A small carriage with a winch runs on two parallel round tracks, 84 mm apart, that also join the bridge's two end plates.

- The end plates are 2 mm steel with inner faces 666 mm apart. Each track is held by one M6 × 12 screw per end, through a 6.6 mm hole on its axis.
- The carriage rolls on top, on wheels with polyurethane tyres that are grooved to suit; safety hooks pass 7 mm below the axis.
- Load at mid-span on the worse track: 20 N in play, 114 N when the claw snags and the winch stalls.
- Sag in play: 1 mm at most.
- It runs indoors for years without oil, in plain view.
- 1,000 a year.

Sag sets the diameter. At 12 mm the second moment is 1,018 mm⁴, and 20 N at mid-span sags the bar by 20 × 666³ / (48 × 210,000 × 1,018) = 0.6 mm. A 10 mm bar would sag 1.2 mm, over the limit, and 14 mm would touch the hooks. A snagged claw gives 114 × 666 / 4 = 19 N m, or 112 MPa.

C45 bright bar comes straight and round enough to run on as it is. It is sawn to 666 mm and chromed, so the tyres get a clean track that doesn't rust without oil.

Both ends are tapped M6, 14 mm deep, for the 10 mm of screw that comes through the plate. The bar thus doubles as the spacer that keeps the end plates apart.

The part in build123d (millimetres):

```python
"""Bridge rod."""

from build123d import *

gauge = 2
rod_d = 12
end_x = 335
AXES = {"x": Vector(1, 0, 0), "y": Vector(0, 1, 0), "z": Vector(0, 0, 1)}


def across(axis, at):
    """The sketch plane across an axis: (y, z) across x, (x, z) across y, (x, y) across z."""
    return {"x": Plane.YZ.offset(at), "y": Plane.XZ.offset(-at), "z": Plane.XY.offset(at)}[axis]


def bosses(axis, start, end, d, points=((0, 0),), mode=Mode.ADD):
    with BuildSketch(across(axis, start)) as circles:
        with Locations(*points):
            Circle(d / 2)
    extrude(circles.sketch, amount=end - start, dir=AXES[axis], mode=mode)


def holes(axis, start, end, d, points=((0, 0),)):
    bosses(axis, start, end, d, points, Mode.SUBTRACT)


rod_l = 2 * (end_x - gauge)
end_thread = (6, 14, 18)
length = rod_l

d, _, deep = end_thread
with BuildPart() as bar:
    Cylinder(rod_d / 2, length)
    for way in (-1, 1):
        holes("z", way * length / 2, way * (length / 2 - end_thread[1]), d)
        holes("z", way * length / 2, way * (length / 2 - deep), d - 1)

result = bar.part
```
